- Carries a humanoid's whole left arm on the output of its shoulder pitch drive.
- Datum: crossing of the arm's pitch axis (x) and roll axis (y); x outboard, y back, z up.
- Pitch drive: output face at x = -95, four M4 and four 5 mm dowels on a 30 circle, 20 bore. The dowels enter a metal plate to be housed flush: 32 square, 6.35 thick, four dogs reaching to radius 27.5. The M4 heads bear on a metal ring on the saddle's floor, 43 across and 1.9 thick.
- Shoulder housing: block y = -45 to 21, z = ±36, inner face at x = -82, hollowed over the output screws. M5 threads at z = ±29: at x = -46 in its front, x = -70 in its back.
- Roll drive's ribs: radius 47 about the y axis.
- Roll drive's motor: along y at x = -56, z = 0, 41 across with its collar; it stands out of the block's front and back.
- Torque about either axis: 50 N m lasting, 70 peak.
- Indoor use. Quantity: 5 a year.

The saddle turns a round output into a grip on a square block. Between output and block there are 13 mm, and the floor fills them: 6.35 for the metal plate and 6.65 of nylon above it.

The plate's dogs bring the torque in. At 50 N m each passes about 575 N over 11.5 x 5.35 mm, or 9 MPa. PA12 bears 12 for good, so a sintered part will do.

Four tabs, 8 thick, reach along the block's front and back, top and bottom. An arm held out sideways pulls on one pair: 50 / 0.058 = 860 N, shared by two tabs. The front ones run to x = -38 and the rear ones to -62, as their screws need. The gap between them has 0.2 of play and a lead-in; the M5 screws draw it shut. A cut of radius 48 keeps the tabs 1 mm off the roll drive's ribs.

CAD program (build123d, mm):

```python
"""Shoulder saddle left."""

import math
from functools import cache
from build123d import *

BEARINGS = {"6001": (12, 28, 8), "6800": (10, 19, 5), "6901": (12, 24, 6), "MR128": (8, 12, 3.5), "6804": (20, 32, 7),  # ISO 15
            "6805": (25, 37, 7), "6806": (30, 42, 7), "6808": (40, 52, 7), "6810": (50, 65, 7)}
CLEARANCE = {2: 2.4, 2.5: 2.9, 3: 3.4, 4: 4.5, 5: 5.5}  # ISO 273, medium
COUNTERBORE = {2: 4.6, 2.5: 5.4, 3: 6.5, 4: 8, 5: 9.5}
INSERT_LENGTH = {3: 6, 4: 8, 5: 10}
TIP_ROOM = 2        # free depth behind an insert
LEAD_IN = 0.5       # chamfer on seats, spigots and shaft ends
RING_PRESS = 0.01   # interference on the diameter under a thin bearing's inner ring, k5, and round the eccentric's nose bearing, N7
PRINT_PLAY = 0.3    # on the diameter, between a printed spigot and its bore
SLIP = 0.02         # play of a reamed bore on a gearhead's shaft or a pin, H7/h6
FORK_PLAY = 0.2     # across a printed fork, whose screws draw its cheeks onto the tongue
DOWEL_HOLE = 11
SPIGOT = 12         # a link's pilot enters the output before the dowels do
FLANGE_RING = 1.9   # thickness of the ring that lies between an output and a metal link, or under the screws on a printed one
OUTPUT_PLATE, OUTPUT_PLATE_D = 6.35, 62  # between a drive's dowels and a nylon link
OUTPUT_TEETH, OUTPUT_TOOTH, OUTPUT_TOOTH_RADIUS = 18, 4, 1.5
OUTPUT_SQUARE, OUTPUT_DOG, OUTPUT_DOG_REACH, OUTPUT_DOG_RADIUS = 32, 8, 27.5, 2  # the smaller drives' plates have four dogs
BOND_LINE = 0.2     # epoxy round an output plate's teeth or dogs
LOBES = 21          # hardened pins, bedded in the ring; a disc has one lobe less, and the stage gives 20:1
ROLLER_PLAY = 0.03  # on the diameter, in a cam's roller bearing
GEARHEAD_RATIO = 26.9  # the train passes 62%: gearhead 81%, spur pair 97%, cycloid 79%
SIDE_GAP = 1        # between turning and standing faces
MAGNET_LENGTH = 6
BOARD_SENSOR_Y = -19


class Drive:
    """Sizes that follow from those of a drive class."""

    def __init_subclass__(d):
        d.offset = d.module * (d.pinion_teeth + d.wheel_teeth) / 2
        d.wheel_room = d.module * (d.wheel_teeth + 2) + 2 * d.tip_room
        d.pinion_room = d.module * (d.pinion_teeth + 2) + 2 * SIDE_GAP
        d.gear_z = d.idler_boss + SIDE_GAP / 2
        d.floor_z = d.gear_z + d.gear_width + SIDE_GAP / 2
        d.motor_z = d.floor_z + d.motor_wall
        d.ring_z = d.floor_z + d.floor
        d.drum_z = d.ring_z + d.ring_width
        d.disc_bore = d.cam_d + 2 * d.roller_d + ROLLER_PLAY
        d.shaft_d, d.shaft_seat, d.shaft_bearing_width = BEARINGS[d.shaft_bearing]
        d.hub_d, d.seat_d, d.seat_width = BEARINGS[d.output_bearing]
        d.nose_d, d.tail_d, d.hub_seat_d = d.shaft_d + RING_PRESS, d.shaft_d - RING_PRESS, d.hub_d + RING_PRESS
        d.ring_bore, d.sleeve_d = d.lobe_circle + 0.4, d.seat_d + 5
        d.flange_z = math.ceil(d.drum_z) + SIDE_GAP
        d.middle_z = (d.ring_z + d.flange_z) / 2
        d.bearing_z = d.flange_z + d.flange + SIDE_GAP
        d.magnet_z = d.bearing_z + d.seat_width + 3
        d.board_z = d.magnet_z + MAGNET_LENGTH / 2 - BOARD_SENSOR_Y
        d.ratio = GEARHEAD_RATIO * d.wheel_teeth / d.pinion_teeth * (LOBES - 1)


class Large(Drive):
    name, length, drum_d, rib_circle, rib_d, bolt, bolt_length = "Large", 124, 100, 110, 12, 5, 50
    cover, idler_boss, floor, motor_wall, wall = 3, 8, 9, 4, 2
    module, pinion_teeth, wheel_teeth, gear_width, hexagon, tip_room = 1.5, 30, 64, 6, 10, 1
    lobe_circle, lobe_d, lobe_length, throw, ring_width, disc_width = 80, 6, 20, 1.5, 15.88, 6.35
    cam_d, cam_width, collar_d, rollers, roller_d, roller_length = 20.4, 6.5, 34, 19, 4, 6  # static rating 15 kN, for 3.9 kN at peak
    pin_circle, pin_d, pin_length, flange_d, flange = 52, 8, 26, 65, 9
    register_d, sleeve_flange, sleeve_window = 92, 4.5, 34
    shaft_bearing, output_bearing, idler_bearing = "6901", "6810", "6805"
    output_circle, output_screws, dowel, pilot, magnet_d, board_r = 38, 6, 6, 25, 58, 33
    motor_d, gearhead_length, motor_length, motor_pilot, motor_circle, motor_screw = 42, 33, 66, 25, 35, 4
    motor_boss, motor_screw_length = 4.5, 10
    rated, peak, speed, amps = 100, 160, 60, 8  # 1148:1; the motor gives 0.14 N m at 8 A and 11500 rpm, and 0.225 at 12.7 A


class Medium(Drive):
    name, length, drum_d, rib_circle, rib_d, bolt, bolt_length = "Medium", 108, 76, 84, 10, 4, 40
    cover, idler_boss, floor, motor_wall, wall = 3, 8, 6, 4, 2
    module, pinion_teeth, wheel_teeth, gear_width, hexagon, tip_room = 1, 38, 74, 5, 8, 0.5
    lobe_circle, lobe_d, lobe_length, throw, ring_width, disc_width = 62, 4, 16, 1, 12.7, 4.76
    cam_d, cam_width, collar_d, rollers, roller_d, roller_length = 15.3, 5.1, 26, 19, 3, 5  # static rating 9 kN, for 2.5 kN at peak
    pin_circle, pin_d, pin_length, flange_d, flange = 39, 6, 22, 51, 8
    register_d, sleeve_flange, sleeve_window = 70, 3.7, 27
    shaft_bearing, output_bearing, idler_bearing = "6800", "6808", "6804"
    output_circle, output_screws, dowel, pilot, magnet_d, board_r = 30, 4, 5, 20, 46, 27
    motor_d, gearhead_length, motor_length, motor_pilot, motor_circle, motor_screw = 36, 28, 57, 22, 28, 3
    motor_boss, motor_screw_length = 3.5, 8
    rated, peak, speed, amps = 51, 70, 60, 4.2  # 1048:1; the motor gives 0.079 N m at 4.2 A and 10500 rpm, and 0.108 at 5.8 A


SHOULDER_AT = (260, 25, 314)     # from the waist roll axis
SHOULDER_FACE_X = 165
SHOULDER_WING_Z, SHOULDER_WING_Y, SHOULDER_TAB = (21, 36), (-45, 21), 8
ADD = Mode.ADD
CUT = Mode.SUBTRACT
X, Y, Z = Vector(1, 0, 0), Vector(0, 1, 0), Vector(0, 0, 1)
HERE = Location()


def polar(radius, angle, centre=(0, 0)):
    return centre[0] + radius * math.cos(math.radians(angle)), centre[1] + radius * math.sin(math.radians(angle))


def bolt_circle(diameter, count, first=0, centre=(0, 0)):
    return [polar(diameter / 2, first + k * 360 / count, centre) for k in range(count)]


def grid(us, vs):
    return [(u, v) for u in us for v in vs]


def both(value):
    return -value, value


def frame(origin, z, x=None):
    return Plane(origin=origin, x_dir=x or (Y if abs(Vector(z).X) > 0.9 else Y.cross(z) if abs(Vector(z).Y) < 1e-9 else X), z_dir=z).location


def circles(diameter, centres=((0, 0),)):
    with BuildSketch() as sketch:
        with Locations(*centres):
            Circle(diameter / 2)
    return sketch.sketch


def outline(points):
    """A polygon; a third number rounds that corner."""
    area = sum(a[0] * b[1] - b[0] * a[1] for a, b in zip(points, points[1:] + points[:1]))
    with BuildSketch() as sketch:
        Polygon(*[p[:2] for p in points][::1 if area > 0 else -1], align=None)
        for radius in sorted({p[2] for p in points if len(p) > 2 and p[2]}):
            corners = [p[:2] for p in points if p[2:] == (radius,)]
            fillet([v for v in sketch.vertices() if any(math.dist((v.X, v.Y), c) < 1e-4 for c in corners)], radius)
    return sketch.sketch


def rectangle(u, v, radius=0):
    return outline([(u[0], v[0], radius), (u[1], v[0], radius), (u[1], v[1], radius), (u[0], v[1], radius)])


def pad(sketch, axis, span, mode=ADD, at=HERE):
    """Extrudes a sketch over a span of an axis. The sketch is in (y, z), (x, z) or (x, y)."""
    low, high = sorted(span)
    plane, way = {"x": (Plane.YZ.offset(low), X), "y": (Plane.XZ.offset(-low), Y), "z": (Plane.XY.offset(low), Z)}[axis]
    extrude(at * plane.location * sketch, high - low, dir=direction(at, way), mode=mode)


def pocket(sketch, axis, span, at=HERE):
    pad(sketch, axis, span, CUT, at)


def turned(profile, mode=ADD, at=HERE):
    """Revolves a profile of (diameter, z) about z."""
    section = outline([(p[0] / 2, *p[1:]) for p in profile])
    revolve(at * Plane.XZ.location * section, Axis(at.position, direction(at, Z)), mode=mode)


def direction(place, way):
    return (place * Pos(way)).position - place.position


@cache
def hole_tool(*steps):
    """A stepped hole: (diameter, from z, to z) in rising order."""
    profile = [p for d, low, high in steps for p in ((d, low), (d, high))]
    with BuildPart() as tool:
        turned([(0, steps[0][1]), *profile, (0, steps[-1][2])])
    return tool.part


class Screws:
    """A pattern of like screws. Each seat lies under a head, with its z pointing out of the work;
    grip is the thickness that they clamp."""

    def __init__(self, size, length, grip, axis, level, spots, head="ISO4762", at=HERE):
        self.size, self.length, self.grip, self.head, self.spots = size, length, grip, head, spots
        way = {"x": X, "y": Y, "z": Z}[axis[1]] * (1 if axis[0] == "+" else -1)
        index = "xyz".index(axis[1])
        self.seats = [at * frame((*spot[:index], level, *spot[index:]), way) for spot in spots]

    def cut(self, at, *steps):
        add([at * seat * hole_tool(*steps) for seat in self.seats], mode=CUT)

    def clearance_holes(self, sunk=0, at=HERE):
        if self.head == "ISO10642":
            with Locations([at * seat for seat in self.seats]):
                CounterSinkHole(CLEARANCE[self.size] / 2, 1.12 * self.size, self.grip, 90)
            return
        tapping = self.head == "TAPPING"
        shank = (self.size + 0.4 if tapping else CLEARANCE[self.size], -self.grip, 0)
        head_d = COUNTERBORE[self.size] if self.head == "ISO4762" else 2 * self.size + 0.6
        self.cut(at, shank, *([(head_d, 0, sunk)] if sunk else []))

    def insert_holes(self, at=HERE):
        floor = -self.grip - INSERT_LENGTH[self.size]
        self.cut(at, (self.size + 0.4, min(floor, -self.length) - TIP_ROOM, floor), (self.size + 1, floor, -self.grip))

    def pilot_holes(self, at=HERE):
        self.cut(at, (round(0.8 * self.size, 1), -self.length - 1, -self.grip))


def dowel_holes(diameter, spots, at, depth=DOWEL_HOLE):
    """Reamed holes with a lead-in, from the face z = 0 of a frame into the link being built."""
    bore = diameter + SLIP
    for spot in spots:
        turned([(0, 0), (bore + 2 * LEAD_IN, 0), (bore, LEAD_IN), (bore, depth), (0, depth)], CUT, at * Pos(*spot))


def fork_gap(faces, root, mouth):
    """The room between a fork's cheeks, as (across, along), with a lead-in at its mouth."""
    low, high, lead = faces[0] - FORK_PLAY / 2, faces[1] + FORK_PLAY / 2, mouth + math.copysign(1, root - mouth)
    return [(low, root), (low, lead), (low - 1, mouth), (high + 1, mouth), (high, lead), (high, root)]


def swapped(points):
    return [(v, u) for u, v in points]


def output_spots(d):
    return bolt_circle(d.output_circle, d.output_screws, 180 / d.output_screws)


def dowel_spots(d):
    return bolt_circle(d.output_circle, d.output_screws)


def output_screws(d, grip=None):
    """Sunk into a metal link; or, with a grip, button heads."""
    if grip:
        return Screws(d.bolt, 5 * int((grip + 2.1 * d.bolt) / 5), grip, "+z", d.length + grip, output_spots(d), "ISO7380")
    return Screws(d.bolt, 4 * d.bolt, 2 * d.bolt, "+z", d.length + 2 * d.bolt, output_spots(d))


MEDIUM_LINK_SCREWS = output_screws(Medium, 12)


def toothed_outline(play=0):
    """Teeth with parallel flanks, and a gap on +x."""
    root, tip, half = Large.hub_d / 2 + play, OUTPUT_PLATE_D / 2 + play, OUTPUT_TOOTH / 2 + play
    flank = [(r, math.degrees(math.asin(half / r)), OUTPUT_TOOTH_RADIUS + grow) for r, grow in ((root, -play), (tip, play))]
    return outline([(*polar(r, (k + 0.5) * 360 / OUTPUT_TEETH + side * angle), radius)
                    for k in range(OUTPUT_TEETH) for side in both(1) for r, angle, radius in flank[::-side]])


def dogged_outline(play=0):
    """A square with its corners on the axes, and a dog in the middle of each side."""
    side, tip, half, r = OUTPUT_SQUARE / 2 + play, OUTPUT_DOG_REACH + play, OUTPUT_DOG / 2 + play, OUTPUT_DOG_RADIUS
    quarter = [(side, -half, r - play), (tip, -half, r + play), (tip, half, r + play), (side, half, r - play), (side, side, 2 * r + play)]
    return outline([(*polar(v, angle + 90, polar(u, angle)), radius) for angle in range(45, 360, 90) for u, v, radius in quarter])


def output_plate_outline(d, play=0):
    return toothed_outline(play) if d is Large else dogged_outline(play)


@cache
def make_sleeve(bore, outside, length):
    with BuildPart() as sleeve:
        turned([(bore, 0), (outside, 0), (outside, length), (bore, length)])
    return sleeve.part


@cache
def output_plate_room(d):
    """An output plate's seat round the link's spigot. Only the plate touches the carrier's face and the dowels."""
    with BuildPart() as room:
        pad(output_plate_outline(d, BOND_LINE), "z", (0, OUTPUT_PLATE))
        pad(circles(d.seat_d), "z", (0, SIDE_GAP))
        pad(circles(d.dowel + 2 * PRINT_PLAY, dowel_spots(d)), "z", (0, DOWEL_HOLE))
        pocket(circles(d.pilot - PRINT_PLAY), "z", (0, OUTPUT_PLATE))
    return room.part


def mount_on_output(d, at, sunk=40, screws=MEDIUM_LINK_SCREWS, plated=True):
    """Gives the link being built a pilot spigot, a relief over the outer bearing ring, screw holes, and a plate's seat or dowel holes."""
    pilot, face = d.pilot - PRINT_PLAY, at * Pos(0, 0, d.length)
    turned([(0, 0), (pilot, 0), (pilot, 1 - SPIGOT), (pilot - 2, -SPIGOT), (pilot - 6, -SPIGOT), (pilot - 6, -2), (0, -2)], at=face)
    add(face * make_sleeve(d.hub_d + 3, d.seat_d + 2, SIDE_GAP), mode=CUT)
    if plated:
        add(face * output_plate_room(d), mode=CUT)
    else:
        dowel_holes(d.dowel, dowel_spots(d), face, screws.grip)
    screws.clearance_holes(sunk, at)


SHOULDER_PITCH_DRIVE = frame((SHOULDER_FACE_X - Medium.length, *SHOULDER_AT[1:]), X, -Z)
ROLL_HALF = Medium.length / 2
PITCH_FACE_X = SHOULDER_FACE_X - SHOULDER_AT[0]
SADDLE_FLOOR_X = PITCH_FACE_X + 13
SHOULDER_FACE = Pos(-Vector(SHOULDER_AT)) * SHOULDER_PITCH_DRIVE
SADDLE_SCREWS = output_screws(Medium, SADDLE_FLOOR_X - PITCH_FACE_X + FLANGE_RING)
WING_SCREWS = [Screws(5, 16, SHOULDER_TAB, way, y, grid([x], both(29)), "ISO7380")
               for way, x, y in (("-y", -46, SHOULDER_WING_Y[0] - SHOULDER_TAB), ("+y", -70, SHOULDER_WING_Y[1] + SHOULDER_TAB))]


@cache
def make_shoulder_saddle():
    (low, high), (front, back), ends = SHOULDER_WING_Z, SHOULDER_WING_Y, (-38, -62)
    with BuildPart() as saddle:
        pad(rectangle((front - SHOULDER_TAB, back + SHOULDER_TAB + 2), both(high + 2), 4), "x", (PITCH_FACE_X, SADDLE_FLOOR_X))
        for side in both(1):
            for end, y in zip(ends, ((front - SHOULDER_TAB, front), (back, back + SHOULDER_TAB))):
                pad(rectangle((PITCH_FACE_X + 4, end), (side * (low + 1), side * (high + 1)), 5), "y", y)
        long, short = (fork_gap(SHOULDER_WING_Y, SADDLE_FLOOR_X, end) for end in ends)
        pocket(outline(swapped(long[:4] + short[3:])), "z", both(high + 2))
        pocket(circles(Medium.rib_circle + Medium.rib_d + 2), "y", both(ROLL_HALF))
        mount_on_output(Medium, SHOULDER_FACE, 0, SADDLE_SCREWS)
        for screws in WING_SCREWS:
            screws.clearance_holes()
    return saddle.part


result = make_shoulder_saddle()
```
